In a field rover a battery of 2.7 kg slides in level along a steel floor and plugs into a socket, which this part must hold still while a hand pushes the pack home with up to 100 N. The socket's flat back stands upright, its centre 48.5 mm above the floor, and it is held by two M4 screws 29 mm above and below that centre, put in from the battery's side; the battery's guide ends 34 mm in front of that back, and the body's wall stands 14 mm behind it. It sits inside a closed body, and 50 a year are wanted.

The push acts 48.5 mm above the floor, so the part is a short upright cantilever. An angle of 2 mm DC01 steel, laser-cut with one bend, is enough at 62 mm wide: 100 × 48.5 / (62 × 2² / 6) = 117 MPa, and it gives about 0.4 mm.

The foot runs 26 mm forward under the socket, where there is room up to the battery's guide, and is spot-welded to the floor. Toward the wall there would be too little length for the welds.

Nobody can hold a nut behind the upright once it is welded in. Its two holes are therefore 5.4 mm, for M4 nuts pressed in beforehand. It rises 8 mm past the upper hole, to 85.5 mm.

The model, in OpenSCAD:

```openscad
// Socket bracket.

$fn = 96;

FLOOR_Z = 58;
SHEET = 2;
THIN = 1.5;
BATTERY = [260, 62, 78];
PAD_T = 8;
BATTERY_Z = FLOOR_Z + SHEET + THIN + PAD_T + BATTERY[2] / 2;
SOCKET_PITCH = 58;
BRACKET_FOOT = 26;
CLINCH_4 = [7.9, 5.4];
SIDES = [1, -1];
eps = 0.01;

function arc(centre, r, from, to, steps = $fn / 4) =
    [for (i = [0 : steps])
        let (a = from + (to - from) * i / steps)
        centre + r * [cos(a), sin(a)]];

// The section of a bent strip, with the inside of the bend at the given radius.
module folded(height, foot, thickness, radius) {
    centre = [radius, thickness + radius];
    polygon(concat(
        [[-thickness, height]],
        arc(centre, radius + thickness, 180, 270),
        [[foot, 0], [foot, thickness]],
        arc(centre, radius, 270, 180),
        [[0, height]]
    ));
}

// An angle whose foot is welded to the floor; the foot runs toward +y from the face y = 0.
module floor_bracket(width, height) {
    rotate([90, 0, 90])
        linear_extrude(width, center = true)
            folded(height, BRACKET_FOOT, SHEET, SHEET);
}

z = BATTERY_Z - FLOOR_Z - SHEET;

difference() {
    floor_bracket(BATTERY[1], z + SOCKET_PITCH / 2 + 8);
    for (s = SIDES)
        translate([0, eps, z + s * SOCKET_PITCH / 2])
            rotate([90, 0, 0])
                cylinder(d = CLINCH_4[1], h = SHEET + 2 * eps);
}
```
